- Inner side plate of a robot's track unit; the same plate must suit left and right. Datum: front axle; y rearward, z up.
- Front axle: M6 at the datum, M4 at z ±27. Rear axle: the same at y 700, plus 7 mm screw heads at (637, ±22), all sliding 10 forward and 3 back.
- Arm collar: eight M5 on an 85 mm circle, the first at 22.5°; 4 mm dowels at y ±42.5. Torque 265 N m.
- Hull spigots: 12 mm pilots at y 218 and 380, z 24.
- Spacer bars, M4: (63, ±22); y 190, 350, 510 at z ±41.9.
- Cable grommets, 15 mm: y 527 and 550, z 27.5.
- Tension lug: M4 at (735, ±11).
- The hull lies flat against the inner face, y 92–680. Its wall is pocketed over the 7 mm screw heads, which are 4 mm high and stand 0.6 mm proud of the plate.
- The track's outside radius is 65.
- Mud; ten a year.

To suit both sides, the plate is symmetrical about the line through the axles. Spigot and cable holes are therefore cut both above and below it, and each side uses one row.

The collar loads it most. At 265 N m the two dowels take 265/(2 × 0.0425) = 3.1 kN each. They reach 3.2 mm into the 6061; less a 0.3 mm lead-in and their own 0.4 mm chamfer, that is about 310 MPa of bearing pressure, before the eight screws help by friction.

The outline has round ends of 54 mm radius, 11 mm inside the track's outer surface. The spacer bars' screws are countersunk, since the hull lies against them. The rear axle's holes are slots with 13 mm of travel; the two for the screw heads are 7.2 mm wide and guide them.

Four windows take out weight between the loaded places. The laser cuts the profile. The dowel holes are then reamed in one set-up, and the other fits are made from them.

The model, in build123d:

```python
"""Frame plate. Inner plate of a track unit. It is the same either way up, so one plate serves both sides. Origin on the front axle, in the middle of the robot; the hull's side is the one at the lower x."""

import math
from build123d import *

PLATE = 3.42
CLEAR = {3: 3.4, 4: 4.5, 5: 5.5, 6: 6.6, 8: 9}


def circle_of(radius, count, start=0):
    """Points of a bolt circle."""
    return [(radius * math.cos(a), radius * math.sin(a)) for a in (math.radians(start + 360 * k / count) for k in range(count))]


def pairs(*points):
    """Each point and its twin on the other side of the first axis."""
    return [(u, side * v) for u, v in points for side in (1, -1)]


def moved(points, du, dv=0):
    return [(u + du, v + dv) for u, v in points]


TOOTH_PITCH = 20
CORD_HEIGHT = 1.43


def wheel_radius(teeth):
    return teeth * TOOTH_PITCH / (2 * math.pi) - CORD_HEIGHT


WHEELBASE = 700
TRACK_X = 200
TRACK_GAP = 92
TRACK_IN = TRACK_X - TRACK_GAP / 2
HULL_X = TRACK_IN - PLATE
SPROCKET_TEETH = 18
SPROCKET_R = wheel_radius(SPROCKET_TEETH)
PLATE_R = 54
SLACK, TAKE_UP = 10, 3  # how far the drive slides forward to free the track, and back to tension it
FLANGE_BOLT_R = 27
INNER_FLANGE_BOLTS = pairs((0, FLANGE_BOLT_R))
ROLLER_D = 28
ROLLERS = pairs(*[(y, SPROCKET_R - ROLLER_D / 2) for y in (190, 350, 510)])
POST_Y = 63
POST_Z = 22
POSTS = pairs((POST_Y, POST_Z))
DRAW_LUG_Y = 35
LUG_BOLTS = pairs((0, 11))
SPIGOT_YS = (218, 380)
SPIGOT_Z = 24
SPIGOT_PILOT = 12
COLLAR_BOLT_R = 42.5
COLLAR_BOLTS, COLLAR_DOWELS = circle_of(COLLAR_BOLT_R, 8, 22.5), circle_of(COLLAR_BOLT_R, 2)
FRAME_WINDOWS = ((76, 182, 38), (236, 342, 38), (398, 434, 38), (444, 584, 14))
TRACK_CABLE_YS, TRACK_CABLE_Z = (527, 550), 27.5
BASE = (Align.CENTER, Align.CENTER, Align.MIN)
UNIT = {"X": Vector(1, 0, 0), "Y": Vector(0, 1, 0), "Z": Vector(0, 0, 1)}


def across(axis, at):
    """The sketch plane square to an axis. Its coordinates are (y, z) across X, (x, z) across Y and (x, y) across Z."""
    return {"X": Plane.YZ.offset(at), "Y": Plane.XZ.offset(-at), "Z": Plane.XY.offset(at)}[axis]


def facing(axis, at, point, sign):
    """A place on that plane, with its own z along the axis (sign 1) or against it."""
    plane = across(axis, at)
    return Plane(plane.from_local_coords(point), x_dir=plane.x_dir, z_dir=UNIT[axis] * sign).location


def block(axis, start, end, u, v, radius=0, mode=Mode.ADD):
    """A rectangle from u[0] to u[1] and v[0] to v[1], extruded from start to end."""
    with BuildSketch(across(axis, start)) as outline:
        with Locations((sum(u) / 2, sum(v) / 2)):
            size = abs(u[1] - u[0]), abs(v[1] - v[0])
            RectangleRounded(*size, radius) if radius else Rectangle(*size)
    extrude(outline.sketch, abs(end - start), dir=UNIT[axis] * math.copysign(1, end - start), mode=mode)


def pocket(axis, face, floor, u, v, radius=0):
    block(axis, face, floor, u, v, radius, Mode.SUBTRACT)


def holes(axis, face, end, d, points=((0, 0),), mouth=0):
    """Holes from a face to an end, opened at 90 degrees to the diameter "mouth"."""
    with Locations(*[facing(axis, face, p, math.copysign(1, end - face)) for p in points]):
        Cylinder(d / 2, abs(end - face), align=BASE, mode=Mode.SUBTRACT)
        if mouth:
            Cone(mouth / 2, d / 2, (mouth - d) / 2, align=BASE, mode=Mode.SUBTRACT)


def countersunk(axis, face, end, size, points, sunk=0):
    """Clearance holes for ISO 10642 screws, whose heads lie flush or "sunk"."""
    holes(axis, face, end, CLEAR[size], points, 2.24 * size + 0.06 + 2 * sunk)


def stadium(x, thickness, y0, y1, radius):
    """A plate across X with a round end about each of two axes."""
    with BuildSketch(across("X", x)) as outline:
        with Locations(((y0 + y1) / 2, 0)):
            SlotCenterToCenter(abs(y1 - y0), 2 * radius)
    extrude(outline.sketch, thickness)


with BuildPart() as plate:
    stadium(HULL_X, PLATE, 0, WHEELBASE, PLATE_R)
    for start, end, half in FRAME_WINDOWS:
        pocket("X", HULL_X, TRACK_IN, (start, end), (-half, half), 10)
    holes("X", HULL_X, TRACK_IN, CLEAR[6])
    holes("X", HULL_X, TRACK_IN, SPIGOT_PILOT, pairs(*[(y, SPIGOT_Z) for y in SPIGOT_YS]), SPIGOT_PILOT + 0.6)
    holes("X", HULL_X, TRACK_IN, CLEAR[4], INNER_FLANGE_BOLTS)
    holes("X", HULL_X, TRACK_IN, CLEAR[5], COLLAR_BOLTS)
    holes("X", HULL_X, TRACK_IN, 4, COLLAR_DOWELS, 4.6)
    holes("X", HULL_X, TRACK_IN, 15, pairs(*[(y, TRACK_CABLE_Z) for y in TRACK_CABLE_YS]))
    countersunk("X", HULL_X, TRACK_IN, 4, POSTS + ROLLERS)
    countersunk("X", TRACK_IN, HULL_X, 4, moved(LUG_BOLTS, WHEELBASE + DRAW_LUG_Y))
    with BuildSketch(across("X", HULL_X)):  # the drive slides in these slots, and two screw heads guide its front end
        with Locations((WHEELBASE + (TAKE_UP - SLACK) / 2, 0)):
            SlotCenterToCenter(TAKE_UP + SLACK, CLEAR[6])
            with Locations(*INNER_FLANGE_BOLTS):
                SlotCenterToCenter(TAKE_UP + SLACK, CLEAR[4] + 0.3)
            with Locations(*pairs((-POST_Y, POST_Z))):
                SlotCenterToCenter(TAKE_UP + SLACK, 7.2)
    extrude(amount=PLATE, mode=Mode.SUBTRACT)

result = plate.part
```
